While resin is cast round a transformer's core and coils, this piece holds them, 13 kg in all, on four threaded inserts; afterwards it connects the core to earth. The core rests on it with a flat 112 mm long and 60 mm wide, and a 19 mm wide steel strap at 2.5 kN runs lengthwise beneath it and up round the core's 46 mm corner radii. From the centre of that flat, the inserts stand at x = ±45, y = ±45 mm. Each has a knurled 12 mm shank that is pressed in from below, up to a 16 mm collar. Everything is wrapped in soft tape later, and nothing may reach beyond y = ±65 mm. Yearly need: 3,000.

A flat plate does the whole job, so this is 3 mm mild steel, laser-cut and zinc plated. Its middle matches the core's flat, 112 x 60 mm, and the strap bends by only about 20° at its ends on the way to the core's corners.

Four arms 22 mm wide reach out to the inserts and end in half rounds, which makes the piece 112 mm across both ways. Each arm carries about 32 N at 15 mm from the core's edge. On a 22 x 3 mm section that is 480 / 33 = 15 MPa, so 3 mm is ample.

The insert holes are reamed to 11.9 mm, 0.1 mm under the shank, for a press fit that also conducts. About 5 mm of steel remains round each hole. The inner corners of the arms have a 5 mm radius, and tumbling rounds all edges, since strap and tape bear on them.

The part in build123d (millimetres):

```python
"""Core frame. A saddle under the core's flat, with four arms for the base inserts. It is the core's one way to earth."""

from build123d import *

FIX_X = 45
FIX_Y = 45
WINDOW_L = 120
WINDOW_R = 4
STACK = 60
LIMB = 42
CORE_L = WINDOW_L + 2 * LIMB
CORE_R = WINDOW_R + LIMB
SADDLE_L = CORE_L - 2 * CORE_R
SADDLE_T = 3
ARM_W, ARM_R, INSERT_HOLE = SADDLE_L - 2 * FIX_X, 5, 11.9

with BuildPart() as frame:
    with BuildSketch() as outline:
        Rectangle(SADDLE_L, STACK)
        with GridLocations(2 * FIX_X, 0, 2, 1):
            SlotCenterToCenter(2 * FIX_Y, ARM_W, rotation=90)
        fillet(outline.vertices().sort_by_distance((0, 0))[:4], ARM_R)
        with GridLocations(2 * FIX_X, 2 * FIX_Y, 2, 2):
            Circle(INSERT_HOLE / 2, mode=Mode.SUBTRACT)
    extrude(amount=SADDLE_T)

result = frame.part
```
